A drone stands on four carbon legs, and each needs a socket under the body's flat plate. The leg is a tube of 25 mm outside and 23 mm inside diameter, its outside ground to between 25 and 24.9 mm, that splays outward at 16.5° from upright. Taking as datum the point where its axis meets the plate's underside, M3 threads wait above the plate 24.2 mm inboard, and 2.2 mm inboard at 21.9 mm to either side. The plate ends 9 mm outboard. In a full-thrust climb, packs, cargo and landing gear pull each leg out of its socket with 74 N; a 5 g landing on two legs pushes it in with 375 N. Where the ground is too slippery to hold the skids, each of the two takes 357 N straight up, 116 mm outboard, which bends it in its socket with 41 Nm if the tray between the legs gives no help. Legs get broken, so a depot must change one with a hex key. 1,200 sockets a year, used outdoors.

Landing pushes and flight pulls, so the two are handled apart. The push goes to a shoulder 6 mm below the plate, on which the tube's end stands: 375 N over 75 mm² is 5 MPa. The pull is held by clamping, with one screw so that a leg is quick to change.

The bending is taken by the bore's length. It presses on the tube with up to 6 × 41,000 / (30² × 25) = 11 MPa at its ends, which the aluminium bears easily; whether the tube's 1 mm wall does too must be tested. The foot then pries on the plate's edge. To pivot there it would have to press on it with 357 N + 357 N × 107 mm / 33 mm = 1.5 kN, and the 1.5 mm sheet, which nothing backs at the edge, bends under that. So I count the foot as turning about the two screws beside the leg, and the inboard screw holds 357 N × 118 mm / 22 mm = 1.9 kN, about 85% of what an M3 screw in A2-70 bears before it yields. How far the plate's edge bends must be tested as well.

The bore is 25.05 mm and holds the tube over 30 mm. A plain slit would hardly close, because the solid foot above would keep it open. A cross cut therefore meets the slit and frees a band 11.5 mm wide at the mouth, which an M3 screw can draw shut. I estimate a grip of about 1 kN, to be tested against the 74 N.

The foot is a wedge that turns the 16.5° splay into a flat face under the plate. It has three ears, one for each screw, instead of a full disc. The part is milled from 6061 along the leg's axis, then from the slanted foot. The seats of the foot's screws are cut from below, square to the foot, and the clamp screw's hole from the side; the slit and the cross cut are sawn.

The part in FreeCAD (millimetres):

```python
"""Leg socket."""

import math
import FreeCAD as App
import Part
from FreeCAD import Vector

ARM_Z = 432
CLEAR_M3 = 3.2
SPOT_D = 6
LEAD_IN = 0.5
LEG_D = 25
LEG_BORE = LEG_D + 0.05
PLATE_T, DECK_GAP = 1.5, 40
LOWER_Z = ARM_Z - DECK_GAP / 2 - PLATE_T
ROOT_R = 136.5
FOOT_X = 15.5
FOOT_Y = 16
BLEND_R = 6.2
SLIT = 1.5
SAW_D = 40
SPLAY = 16.5
SKID_X = 237
SLEEVE_D = 38
SKID_Z = SLEEVE_D / 2
SIN, COS = math.sin(math.radians(SPLAY)), math.cos(math.radians(SPLAY))
LEG_RUN = (LOWER_Z - SKID_Z) / COS
LEG_X = SKID_X - LEG_RUN * SIN
LEG_Y, INNER_FOOT_X = (ROOT_R - FOOT_X - FOOT_Y) / math.sqrt(2), (ROOT_R - FOOT_X + FOOT_Y) / math.sqrt(2)
OUTER_FOOT_Y, OUTER_FOOT_X = (ROOT_R + FOOT_X - FOOT_Y) / math.sqrt(2), (ROOT_R + FOOT_X + FOOT_Y) / math.sqrt(2)
SOCKET_HOLES = [(INNER_FOOT_X - LEG_X, 0), *((OUTER_FOOT_X - LEG_X, s * (OUTER_FOOT_Y - LEG_Y)) for s in (-1, 1))]  # under the M3 threads above the plate
LEG_SOCKET_D, LEG_SOCKET_L, WEDGE, LEG_STOP, LEG_WAY, SOCKET_SEAT = 30, 36, 7.5, 6, 20, 4
LEG_LUG, LEG_PINCH, LEG_SLIT = (22.5, 10), (18.7, 29), (31, 31)
LEG_BAND, LEG_BAND_ROOT = 11.5, 8  # a cross cut meets the slit, and frees a band at the socket's mouth for the screw to draw shut
Y = Vector(0, 1, 0)
Z = Vector(0, 0, 1)


def hole(at, along, d, depth, lead_in=0.0):
    """A hole from a point along a direction, its mouth chamfered by lead_in."""
    tool = Part.makeCylinder(d / 2, depth, at, along)
    if lead_in:
        tool = tool.fuse(Part.makeCone(d / 2 + lead_in, d / 2 - 0.3, lead_in + 0.3, at, along))
    return tool


def ear_plate(x, y, r, height):
    """A plate from the z axis out to a round end about (x, y)."""
    run = math.hypot(x, y)
    a, b, c, d = Vector(0, -r, 0), Vector(run, -r, 0), Vector(run, r, 0), Vector(0, r, 0)
    outline = Part.Wire([
        Part.LineSegment(a, b).toShape(),
        Part.Arc(b, Vector(run + r, 0, 0), c).toShape(),
        Part.LineSegment(c, d).toShape(),
        Part.LineSegment(d, a).toShape(),
    ])
    plate = Part.Face(outline).extrude(Z * height)
    return plate.rotated(Vector(0, 0, 0), Z, math.degrees(math.atan2(y, x)))


def blend(body, r):
    """Fillet the upright corners where a round core of radius r meets what stands out of it."""
    corners = [e for e in body.Edges
               if abs(math.hypot(e.CenterOfMass.x, e.CenterOfMass.y) - r) < 0.01 and abs(e.CenterOfMass.y) > 1]
    return body.makeFillet(BLEND_R, corners)


# the flange, a wedge between the plate and a floor square to the leg
core_r = LEG_SOCKET_D / 2 + 0.5
ears = [ear_plate(x * COS - 1.5, y, r, 3 * WEDGE) for (x, y), r in zip(SOCKET_HOLES, (7.5, 6.5, 6.5))]
flange = Part.makeCylinder(core_r, 3 * WEDGE).multiFuse(ears).removeSplitter()
flange = blend(flange, core_r).translated(Vector(0, 0, -WEDGE))

collar_l = LEG_SOCKET_L - WEDGE
collar = Part.makeCylinder(LEG_SOCKET_D / 2, collar_l)
collar = collar.fuse(Part.makeBox(LEG_LUG[0], LEG_LUG[1], collar_l, Vector(-LEG_LUG[0], -LEG_LUG[1] / 2, 0))).removeSplitter()
collar = blend(collar, LEG_SOCKET_D / 2).translated(Vector(0, 0, -LEG_SOCKET_L))

socket = flange.fuse(collar)

mouth = Vector(0, 0, -LEG_SOCKET_L)
pinch = Vector(-LEG_PINCH[0], 0, -LEG_PINCH[1])
for tool in (
    hole(mouth, Z, LEG_BORE, LEG_SOCKET_L - LEG_STOP, LEAD_IN),
    hole(mouth, Z, LEG_WAY, 2 * LEG_SOCKET_L),
    # the slit, with the round end that the saw leaves
    Part.makeCylinder(SAW_D / 2, SLIT, Vector(-LEG_SLIT[0], -SLIT / 2, -LEG_SLIT[1]), Y),
    Part.makeBox(SAW_D, SLIT, SAW_D, Vector(-LEG_SLIT[0] - SAW_D / 2, -SLIT / 2, -LEG_SLIT[1] - SAW_D)),
    # the cross cut above the band
    Part.makeBox(LEG_LUG[0], LEG_SOCKET_D, SLIT,
                 Vector(-LEG_BAND_ROOT - LEG_LUG[0], -LEG_SOCKET_D / 2, LEG_BAND - LEG_SOCKET_L)),
    hole(pinch + Y * (LEG_LUG[1] / 2), Y, SPOT_D, LEG_SOCKET_D),
    hole(pinch, Y, CLEAR_M3, LEG_SOCKET_D),
    hole(pinch, -Y, 3, LEG_SOCKET_D),
):
    socket = socket.cut(tool)

socket = socket.rotated(Vector(0, 0, 0), Y, -SPLAY)  # z runs up a leg that splays toward +x
socket = socket.cut(Part.makeBox(100, 100, 50, Vector(-50, -50, 0)))  # flat under the plate
for x, y in SOCKET_HOLES:
    socket = socket.cut(hole(Vector(x, y, 0), -Z, CLEAR_M3, 20))
    socket = socket.cut(hole(Vector(x, y, -SOCKET_SEAT), -Z, SPOT_D, 20))

result = socket.removeSplitter()
Part.show(result)
```
